Behind a servo motor's stator, this piece closes the body, carries the rear bearing and is the base for a holding brake of 1.3 N m. From the body's rear face, the datum, the body has a 53.92 mm bore going forward; a 12 x 28 x 8 bearing sits from -3.5 to 4.5 mm with a 1.4 mm high wave spring of 40 N behind it; and the brake's flange bears at 8 mm, with three M3 screws on a 40 mm circle, one of them in line with the middle of a side, that reach 7.2 mm in. A rear cover with a 53 mm bore follows, and body and cover share a 60 mm square outline with a groove down each corner for the motor's M5 flange screws, which starts 20 mm from both centre lines and has a 4.75 mm radius at its root and 2 mm at its outer edges; M3 threads in the body lie 26.5 mm out from the axis and 17 mm to both left and right of the middle of each side. The joints must resist dust and splashes. Annual quantity: 800.

Bearing, stator bore and cover all have to share one axis, so the shield is turned from 6061 bar, with a spigot on each side of a thin rim.

The front spigot is 53.88 mm and the rear one 52.96 mm. Each has a groove for a 1 mm O-ring. The 4 mm rim between them is milled to the frame's outline and drilled with eight 3.4 mm holes: four for screws that hold the shield to the body, four for the long ones that come through the cover.

The 28 mm bearing bore runs on 1.4 mm past the bearing to house the wave spring. It ends at a wall with a 22 mm hole, which backs the spring and lets the shaft through.

The brake's torque is only 1.3 / 0.02 = 65 N on its three screws. Their threads are 8 mm deep and blind, in 11.5 mm of metal, so they do not open into the motor.

The model, in CadQuery:

```python
"""Rear shield."""

import math
import cadquery as cq

PILOT = 0.04
SHRINK_FIT = 0.08
PITCH = {2.5: 0.45, 3: 0.5, 4: 0.7, 5: 0.8, 6: 1.0}
CLEARANCE = {2.5: 2.9, 3: 3.4, 4: 4.5, 5: 5.5, 6: 6.6}
DRILL_POINT = 140
REAR_BEARING = (12, 28, 8)
THIN_GLAND_DEPTH = 0.8
THIN_GLAND_W = 1.3
FRAME = 60
REAR_AT = 74.5
COVER_AT = 78.5
GROOVE_FROM = 20
GROOVE_R = 4.75
EDGE_R = 2
TIE_ALONG = 17
TIE_OUT = 26.5
TIE_THREAD = 3
BORE_D = 53
SPIGOT_L = 3.5
STATOR_GLAND_AT = 72.3
COVER_GLAND_AT = 79.5
STATOR_D = 54
REAR_BEARING_AT = REAR_AT - SPIGOT_L
WAVE_WASHER = (23, 27.6, 0.3, 1.4)
BRAKE_AT = 82.5
BRAKE_L = 21
BRAKE_PCD = 40
BRAKE_SCREWS = 3
BRAKE_SCREW_L = 25
BRAKE_SINK = 3.2


def polar(r, angle):
    return r * math.cos(math.radians(angle)), r * math.sin(math.radians(angle))


def circle_of(pcd, count, start=0):
    return [polar(pcd / 2, start + 360 * k / count) for k in range(count)]


def pinwheel(x, y):
    return [(x, y), (-y, x), (-x, -y), (y, -x)]


SHIELD_SCREWS, COVER_SCREWS = pinwheel(TIE_ALONG, TIE_OUT), pinwheel(-TIE_ALONG, TIE_OUT)
BRAKE_BOLTS = circle_of(BRAKE_PCD, BRAKE_SCREWS, 90 / BRAKE_SCREWS)


def section(corners, datum=0):
    """The (radius, z) outline of a turned piece from its corners: (diameter, station) or (diameter, station, chamfer)."""
    points = [cq.Vector(c[0] / 2, c[1] - datum, 0) for c in corners]
    outline = []
    for k, (corner, here) in enumerate(zip(corners, points)):
        near = (points[k - 1], points[(k + 1) % len(points)])
        outline += [here + (p - here).normalized() * corner[2] for p in near] if len(corner) > 2 else [here]
    return [(round(p.x, 4), round(p.y, 4)) for p in outline]


def turned(outline):
    return cq.Workplane("XZ").polyline(outline).close().revolve(360, (0, 0, 0), (0, 1, 0))


def gland(d, floor_d, at, width):
    """Corners of a groove in a diameter."""
    return [(d, at), (floor_d, at), (floor_d, at + width), (d, at + width)]


def thin_gland(d, at):
    return gland(d, round(d) - 2 * THIN_GLAND_DEPTH, at, THIN_GLAND_W)


def tap_drill(thread):
    return round(thread - PITCH[thread], 2)


def drilled_depth(thread, depth):
    return abs(depth) + 2.5 * PITCH[thread]


def tapped(thread, depth):
    """A blind tapped hole from z = 0 to depth, up or down, with its drilled end."""
    way, core, end = math.copysign(1, depth), tap_drill(thread) / 2, drilled_depth(thread, depth)
    point = core / math.tan(math.radians(DRILL_POINT / 2))
    return turned([(0, 0), (thread / 2, 0), (thread / 2, depth), (core, depth), (core, way * end), (0, way * (end + point))])


def frame_block():
    """The 60 mm square with a groove down each corner for the flange screws."""
    return (
        cq.Workplane("XY")
        .box(FRAME, 2 * GROOVE_FROM, FRAME)
        .union(cq.Workplane("XY").box(2 * GROOVE_FROM, FRAME, FRAME))
        .edges("|Z")
        .edges(cq.selectors.BoxSelector((-GROOVE_FROM - 1, -GROOVE_FROM - 1, -FRAME), (GROOVE_FROM + 1, GROOVE_FROM + 1, FRAME)))
        .fillet(GROOVE_R)
        .edges("|Z and (>X or <X or >Y or <Y)")
        .fillet(EDGE_R)
    )


STATOR_SEAT_D = STATOR_D - SHRINK_FIT
REAR_T, REAR_BLANK_D = COVER_AT - REAR_AT, 72
WAVE_AT = REAR_BEARING_AT + REAR_BEARING[2]
REAR_SECTION = section([
    (REAR_BEARING[1], REAR_BEARING_AT, 0.5), (STATOR_SEAT_D - PILOT, REAR_BEARING_AT, 0.5), *thin_gland(STATOR_SEAT_D - PILOT, STATOR_GLAND_AT), (STATOR_SEAT_D - PILOT, REAR_AT),
    (REAR_BLANK_D, REAR_AT), (REAR_BLANK_D, COVER_AT), (BORE_D - PILOT, COVER_AT), *thin_gland(BORE_D - PILOT, COVER_GLAND_AT), (BORE_D - PILOT, BRAKE_AT, 0.5),
    (WAVE_WASHER[0] - 1, BRAKE_AT, 0.3), (WAVE_WASHER[0] - 1, WAVE_AT + WAVE_WASHER[3]), (REAR_BEARING[1], WAVE_AT + WAVE_WASHER[3])], REAR_AT)
BRAKE_TAP = BRAKE_SCREW_L - BRAKE_L + BRAKE_SINK + 0.8

tie_holes = (
    cq.Workplane("XY")
    .pushPoints(SHIELD_SCREWS + COVER_SCREWS)
    .circle(CLEARANCE[TIE_THREAD] / 2)
    .extrude(REAR_T)
)
brake_hole = tapped(TIE_THREAD, -BRAKE_TAP).val()
brake_holes = (
    cq.Workplane("XY", origin=(0, 0, BRAKE_AT - REAR_AT))
    .pushPoints(BRAKE_BOLTS)
    .eachpoint(lambda loc: brake_hole.moved(loc), True)
)

result = turned(REAR_SECTION).intersect(frame_block()).cut(tie_holes).cut(brake_holes)
```
